This removable cover closes the side of a mobile robot's control cabinet, and carries a laser scanner and a hand pull. Positions are from the cabinet's mid-length, forward positive, and from the floor.

- Fixing: M6 threads at ±288 mm, at heights of 410, 657 and 905 mm. The frame is welded; allow 0.7 mm of error any way.
- Neighbouring covers begin at ±302 mm, their outsides 2 mm proud of the frame. The room runs from 391 mm, the top of the cabinet's floor plate, to 953 mm high. A beam of the frame closes it from behind from 903 mm up; below that only the cover does.
- Snap-in pull for 2 mm sheet: opening 86 x 50 mm, centred at 5 / 828 mm.
- Scanner at −218 / 826 mm: its 56 mm head looks out. Its flange behind has M3 threads on a 92 x 72 mm rectangle, and four 2.9 mm guard screws sit on an 82 mm circle at 45°.
- The left and right sides of the cabinet mirror each other; 50 covers a year.

Flush neighbours and the pull's catches both ask for 2 mm, so the panel is flat 2 mm DC01 steel, laser cut and powder coated. Without bends or countersinks the same blank, turned over, serves the left and the right side.

It measures 600 x 527 mm, which leaves 2 mm to the covers beside it. It runs from 393 to 920 mm high and weighs about 4.8 kg. At the top it laps 17 mm over the frame's beam. At the bottom nothing behind it closes the gap above the floor plate, so this is kept to 2 mm too: a lower edge at 397 mm would leave a slot of 6 mm open into the cabinet.

The six fixing holes are 7.5 mm for M6, which gives 0.75 mm of float any way for the welded frame. Button heads still cover them. More than 8 mm of sheet remains between hole and side edge.

The scanner's opening is 62 mm, 3 mm clear all round its head. Eight 3.4 mm holes take the screws of scanner and guard. The outer corners have a 2 mm radius.

The model, in build123d:

```python
"""Side panel."""

import math
from build123d import *

CLEAR = {3: 3.4, 4: 4.5, 5: 5.5, 6: 6.6, 8: 9, 10: 11}
FLOAT = {5: 6.5, 6: 7.5}  # holes of covers on the welded frame, under button heads
SKIN = 2
PANEL_HALF, PANEL_LOW, PANEL_HIGH = 300, 393, 920
PANEL_SCREW_X, PANEL_SCREW_Z = 288, (410, 657, 905)
PULL_AT = (5, 828)
PULL_HOLE = (86, 50)
POD_AT = (-218, 826)
POD_SCREW_R = 41
POD_HOLE = 62
LASER_SCREWS = (92, 72)
CUT = Mode.SUBTRACT
SIDES = (-1, 1)


def polar(r, angle):
    return r * math.cos(math.radians(angle)), r * math.sin(math.radians(angle))


def circle_of(r, count, start=0.0):
    return [polar(r, start + 360 * k / count) for k in range(count)]


def grid(w, h, x=0.0, y=0.0):
    return [(x + a * w / 2, y + b * h / 2) for a in SIDES for b in SIDES]


def holes(d, points):
    with Locations(*points):
        Circle(d / 2, mode=CUT)


def span(x0, x1, y0, y1, mode=Mode.ADD):
    with Locations(((x0 + x1) / 2, (y0 + y1) / 2)):
        Rectangle(abs(x1 - x0), abs(y1 - y0), mode=mode)


def mirrored(points):
    return [(s * a, b) for a, b in points for s in SIDES]


PANEL_SCREWS = mirrored([(PANEL_SCREW_X, z) for z in PANEL_SCREW_Z])
POD_SCREWS = circle_of(POD_SCREW_R, 4, 45)

with BuildPart() as panel:
    with BuildSketch() as face:
        span(-PANEL_HALF, PANEL_HALF, PANEL_LOW, PANEL_HIGH)
        fillet(face.vertices(), 2)
        holes(FLOAT[6], PANEL_SCREWS)
        with Locations(PULL_AT):
            RectangleRounded(*PULL_HOLE, 3, mode=CUT)
        with Locations(POD_AT):
            Circle(POD_HOLE / 2, mode=CUT)
            holes(CLEAR[3], POD_SCREWS + grid(*LASER_SCREWS))
    extrude(amount=SKIN)

result = panel.part
```
